Two hands pull on this crossbar to tighten a lathe chuck through a T-key.
- It passes through a hole of 11.98 mm in a shank 22 mm in diameter, and must stay centred there without working loose.
- The turner has to reach 160 N m with no more than 550 N at each hand, one hand at each end.
- The load comes either way, for 3,000 full tightenings.
- Bare, oily hands hold it, and it gets dropped on concrete.
- Quantity: 2,000 a year.

At 550 N a hand, 160 N m needs the hands at least 291 mm apart. A bar of 360 mm is too short: a hand is about 90 mm broad, so two hands right at the ends have their middles only 270 mm apart, and it asks 160 / 0.27 = 593 N of each, 43 N too much. The bar is therefore 400 mm long. That puts the hands 310 mm apart and asks 160 / 0.31 = 516 N of each.

The worst section is where the bar leaves the shank, 144 mm from the middle of the hand. There 516 × 0.144 = 74 N m bends a 12 mm bar to about 440 MPa. 42CrMo4 hardened to 35 HRC carries that with about half its yield in hand, and stays tough enough to be dropped.

The bar is turned, hardened and ground to an even 12 mm along its whole length. That lets it be pressed through the shank from either end, where 0.02 mm of interference holds it. A 1 mm chamfer at each end leads it into the hole and spares the palms. It is blackened against rust.

The model, in build123d:

```python
"""Key handle."""

from build123d import *

HANDLE_D = 12
HANDLE_L = 400
KEY_CHAMFER = 1

with BuildPart() as handle:
    Cylinder(HANDLE_D / 2, HANDLE_L)
    chamfer(handle.edges().filter_by(GeomType.CIRCLE), KEY_CHAMFER)

result = handle.part
```
